A camera's head turns on a turntable let into its body, and this loose piece lies between the two, carries the head and lets it turn 355° before it meets a solid stop. Measured from the turning axis and the recess floor, the recess is 49 mm across, the turntable's underside is 1.6 mm up, and its hub, 29.1 mm across, passes through the middle; the turntable has a lug under it, 20° wide, from radius 18.9 to 21.2 mm and 1.3 mm deep, and the recess has a rib, also 20° wide, from radius 21.6 mm to the wall and 1.3 mm high. The neighbours are ABS and PC-ABS, the load is 100 N downward with 3 N m of tipping, and 1 N m against the stop, and we build 60,000 a year.

Lug and rib pass each other at different radii, so something between them must catch both. The washer does it with a wing that reaches out to radius 23.9 mm. The lug turns the wing until its far end meets the rib. Each of the two contacts gives 360 − 20 − W degrees of free travel for a wing W wide. For 355° in all, W is 162.5°.

Acetal slides well on both neighbours and moulds to size in one shot, gated at the middle of the wing, away from the faces that strike. The piece is 1.5 mm thick, which leaves 0.1 mm of end play. The ring is 37 mm across, 0.4 mm inside the lug's path, and its 29.6 mm bore clears the hub.

At 1 N m the lug pushes with 1 / 0.020 = 50 N on a face of about 2.8 mm², or 18 MPa. Press and tipping together can put about 200 N on one side of the ring, which is only 2 MPa on a quarter of its 387 mm².

The part in build123d (millimetres):

```python
"""Thrust washer. Carries the head. The turntable's lug turns it by its wing through half of the pan range, until the wing meets the torso's stop.."""

import math
from build123d import *

PAN_RANGE = 355
FIT = 0.1
LEAD_IN = 0.3
TABLE_D = 48.4
THRUST_T, THRUST_D = 1.6, 37
HUB_D = 28.8
STOP_LUG = 20
CUT = Mode.SUBTRACT


def polar(r, degrees):
    return r * math.cos(math.radians(degrees)), r * math.sin(math.radians(degrees))


def rod(start, end, d, d_end=None):
    way = Vector(end) - Vector(start)
    plane = Plane(start, z_dir=way)
    return Solid.make_cone(d / 2, d_end / 2, way.length, plane) if d_end else Solid.make_cylinder(d / 2, way.length, plane)


def bore(mouth, end, d, lead_in=LEAD_IN):
    add(rod(mouth, end, d), mode=CUT)
    if lead_in:
        add(rod(mouth, Vector(mouth) + (Vector(end) - Vector(mouth)).normalized() * lead_in, d + 2 * lead_in, d), mode=CUT)


def fan(r0, r1, middle, width):
    """The part of a ring that spans width degrees."""
    inner, outer = ([polar(r, middle + f * width / 2) for f in (-1, 0, 1)] for r in (r0, r1))
    return Face(Wire([Edge.make_line(inner[0], outer[0]), Edge.make_three_point_arc(*outer), Edge.make_line(outer[2], inner[2]), Edge.make_three_point_arc(*inner[::-1])]))


with BuildPart() as washer:
    with BuildSketch():
        Circle(THRUST_D / 2)
        add(fan(THRUST_D / 2 - 1, TABLE_D / 2 - 0.3, -90, 360 - PAN_RANGE / 2 - STOP_LUG))
    extrude(amount=THRUST_T - FIT)  # drawn with its end play above it, though the turntable rests on it
    bore((0, 0, THRUST_T - FIT), (0, 0, 0), HUB_D + 0.8)

result = washer.part
```
